A 3,000:5 A, 60 Hz current transformer surrounds the neck of a high-voltage bushing, and this is its magnetic core. It will carry 600 turns that build up 6 mm on every side, and at a fault of 40 kA it must drive 66.7 A through a 5 ohm secondary circuit, winding included, without saturating. About the neck's axis, clamping screws reach out to a radius of 238 mm and the weather cover begins at 307 mm; two transformers share 350 mm of height there. Yearly need: 3,600.

The circuit needs 66.7 × 5 = 333 V. I choose a ring of 248 mm inner and 286 mm outer radius, 80 mm high. At 95 % steel its section is 2,890 mm², so the flux density is 333 / (4.44 × 60 × 600 × 0.00289) = 0.72 T. Grain-oriented steel works to about 1.8 T, and the rest is reserve for an offset fault current.

Wound from one strip, the ring has no air gap and its grain follows the flux all the way round. The strip's ends are spot-welded.

With the winding on, the inside stands 4 mm off the screws and the outside 15 mm off the cover. The wound height is 92 mm, so two fit easily with cushions between them. A core weighs about 37 kg, which calls for a hoist.

CAD program (build123d, mm):

```python
"""CT core."""

from build123d import *

X, Y, Z = Vector(1, 0, 0), Vector(0, 1, 0), Vector(0, 0, 1)
CORE_R0 = 248
CORE_R1 = 286
CORE_H = 80


def outline(points, plane=Plane.XY):
    """A closed outline; a third number rounds that corner, or, if negative, chamfers it."""
    with BuildSketch(plane) as sketch:
        Polygon(*[point[:2] for point in points], align=None)
        for u, v, size in [point for point in points if len(point) == 3]:
            (fillet if size > 0 else chamfer)(sketch.vertices().sort_by_distance((u, v, 0))[0], abs(size))
    return sketch.sketch


def turn(profile, way=Z, at=(0, 0, 0), mode=Mode.ADD):
    """Revolves a profile of (radius, length) about the line from at along way."""
    across = Y if abs(way.X) > 0.9 else X
    revolve(outline(profile, Plane(at, x_dir=across, z_dir=across.cross(way))), Axis(at, way), mode=mode)


def band(r0, r1, start, end):
    return [(r0, start), (r1, start), (r1, end), (r0, end)]


bore = 2 * CORE_R0
outside = 2 * CORE_R1
length = CORE_H
way = Z

with BuildPart() as part:
    turn(band(bore / 2, outside / 2, 0, length), way)

result = part.part
```
